The yoke of a robot's camera head comes in two halves that close on the pan servo; this is the left one. Datum: the pan axis, at the upper face of the servo's ears; x left, y rear, z up.

- The right half meets it at x = 0. It has pilot holes for 2 mm tapping screws, 16 long, at (y, z) = (-9.7, 2.6) and (20.3, 2.6), 9.5 deep.
- Servo: body 12.2 wide, y -6.1 to 16.7. Ears 2.5 thick, y -10.9 to 21.5, just below z = 0. The shaft points down.
- A fixed ring below ends at z -9.2.
- Tilt axis: along x through y -18, z 25.8. The head's lug lies at x 12.4 to 14.5 with a 4.3 hole.
- The head tilts 43° down to 97° up; its flat back passes 6.3 from the tilt axis.
- Load: 9 N on this side when the car is lifted by its head. 1,000 a year.

Half a servo box, an arm and a pivot in one piece call for moulding, and nylon makes a fair bearing for a slow pivot.

The servo is held without screws of its own. Its ears enter a groove that narrows from 2.8 at the joint to 2.5 at the servo's side, so closing the halves wedges them tight. The walls of the seat have 0.15 play at each end.

The arm is 2.5 thick with its inner face at x 14.8, 0.3 from the head's lug. A 4 mm pin, 2.1 long, reaches into the lug's hole; 9 N at about 1.2 mm lever bends it by under 2 MPa. Round the pivot the arm has a radius of 5.2, and behind it the top slopes down to 3.3 above the axis, 16 mm back, so the head's back clears it even at 97° up.

The screws' heads sit in deep wells at x 7.5, which lets 16 mm screws reach 8.5 into the other half. The box's top and underside lean 3°, because the mould shuts along them. Gussets brace the ledge below the arm.

CAD program (build123d, mm):

```python
"""Yoke left. The half with the tilt pivot."""

import math
from build123d import *

SERVO_L = 22.8
SERVO_W = 12.2
SERVO_NOSE = 6.1
EAR_SPAN = 32.3
EAR_T = 2.5
SERVO_MID = SERVO_NOSE - SERVO_L / 2
YOKE_FRONT, YOKE_REAR, YOKE_BOTTOM, YOKE_TOP, YOKE_BOX, LEDGE_Z = -13, 23.6, -4.2, 6.3, 9.5, 3.7
ARM_IN, ARM_OUT, NOSE_R = 14.8, 17.3, 5.2
TILT_Y = -18
TILT_Z = 25.8
YOKE_SCREWS, YOKE_SEAT = [(-9.7, 2.6), (20.3, 2.6)], 7.5
PIVOT_D = 4
PIVOT_L = 2.1
SEAT_PLAY = 0.3
DRAFT = 0.7
SHUT_OFF = 3  # the mould's halves meet along the top and the underside of the servo's box, which lean this much


def lean(depth, angle=DRAFT):
    """How far a drafted wall moves in over that depth."""
    return depth * math.tan(math.radians(angle))


YOKE_DECK = [(0, YOKE_TOP - lean(ARM_IN - 2, SHUT_OFF)), (ARM_IN - 2, YOKE_TOP), (ARM_IN, YOKE_TOP + 2)]  # the top of the box, out to the arm


def yoke_half():
    """What the two halves share, drawn at +x: half of the servo's box, the ledge and the braced arm."""
    front, rear, root, crest = YOKE_FRONT + lean(ARM_IN), YOKE_REAR - lean(ARM_IN), YOKE_TOP + 2, TILT_Z + 3.3
    heel = YOKE_BOTTOM + lean(YOKE_BOX - 0.4, SHUT_OFF)
    with BuildPart() as half:
        with BuildSketch(Plane.XZ):
            Polygon((0, YOKE_BOTTOM), (YOKE_BOX - 0.4, heel), (YOKE_BOX, heel + 0.4), (YOKE_BOX, LEDGE_Z), (ARM_OUT - 2, LEDGE_Z + lean(6)),
                    (ARM_OUT, LEDGE_Z + 2), (ARM_OUT, root), *YOKE_DECK[::-1], align=None)
        extrude(amount=YOKE_REAR, both=True)
        with BuildSketch():
            Polygon((0, YOKE_FRONT), (ARM_IN, front), (ARM_OUT, front), (ARM_OUT, rear), (ARM_IN, rear), (0, YOKE_REAR), align=None)
        extrude(amount=10, both=True, mode=Mode.INTERSECT)
        with BuildSketch(Plane.YZ.offset(ARM_IN)):
            Polygon((front, root), (rear, root), (rear, root + 1), (TILT_Y + 16, crest), (TILT_Y, TILT_Z + NOSE_R), (TILT_Y, TILT_Z - NOSE_R), (front, TILT_Z - NOSE_R), align=None)
            with Locations((TILT_Y, TILT_Z)):
                Circle(NOSE_R)
        extrude(amount=ARM_OUT - ARM_IN)
        with BuildSketch(Plane.YZ.offset(ARM_IN)) as window:
            Polygon((front + 6, root + 2.5), (front + 25, root + 2.5), (front + 12, TILT_Z - NOSE_R), (front + 6, TILT_Z - NOSE_R), align=None)
            fillet(window.vertices(), 0.9)
        extrude(amount=ARM_OUT - ARM_IN, mode=Mode.SUBTRACT)
        with BuildSketch(Plane.XZ.offset(3), Plane.XZ.offset(-12)):  # gussets under the ledge
            Polygon((YOKE_BOX - 1, LEDGE_Z + 1), (YOKE_BOX - 1, LEDGE_Z - 4.5), (YOKE_BOX + 4.5, LEDGE_Z + 1), align=None)
        extrude(amount=0.6, both=True)
        with BuildSketch():  # the rear corner is cut off
            Polygon((ARM_OUT + 1, rear - 4), (ARM_OUT + 1, rear + 1), (ARM_OUT - 4, rear + 1), align=None)
        extrude(amount=crest, both=True, mode=Mode.SUBTRACT)
        with Locations((0, -SERVO_MID, 0)):  # seat of the pan servo
            Box(SERVO_W, SERVO_L + SEAT_PLAY, 20, mode=Mode.SUBTRACT)
        with BuildSketch(Plane.XZ.offset(SERVO_MID)):  # grooves that wedge its ears as the halves close
            Polygon((0, 0), (0, -EAR_T - SEAT_PLAY), (SERVO_W / 2, -EAR_T), (SERVO_W / 2, 0), align=None)
        extrude(amount=EAR_SPAN / 2 + SEAT_PLAY, both=True, mode=Mode.SUBTRACT)
        mouth = half.edges().filter_by(Axis.Z).filter_by_position(Axis.X, 0, 0.01)
        chamfer(mouth.filter_by_position(Axis.Y, -SERVO_NOSE - SEAT_PLAY, SERVO_L - SERVO_NOSE + SEAT_PLAY), 0.3)
    return half.part


blank = yoke_half()
with BuildPart() as yoke:
    add(blank)
    with BuildSketch(Plane.YZ.offset(ARM_IN)):
        with Locations((TILT_Y, TILT_Z)):
            Circle(PIVOT_D / 2)
    pivot = extrude(amount=-PIVOT_L)
    chamfer(pivot.edges().filter_by(GeomType.CIRCLE).sort_by(Axis.X)[0], 0.3)
    with BuildSketch(Plane.YZ):
        with Locations(*YOKE_SCREWS):
            Circle(1.2)
    extrude(amount=YOKE_SEAT, taper=DRAFT, mode=Mode.SUBTRACT)
    with BuildSketch(Plane.YZ.offset(ARM_OUT)):  # the screws' heads are sunk
        with Locations(*YOKE_SCREWS):
            Circle(2.2)
    extrude(amount=YOKE_SEAT - ARM_OUT, taper=DRAFT, mode=Mode.SUBTRACT)

result = yoke.part
```
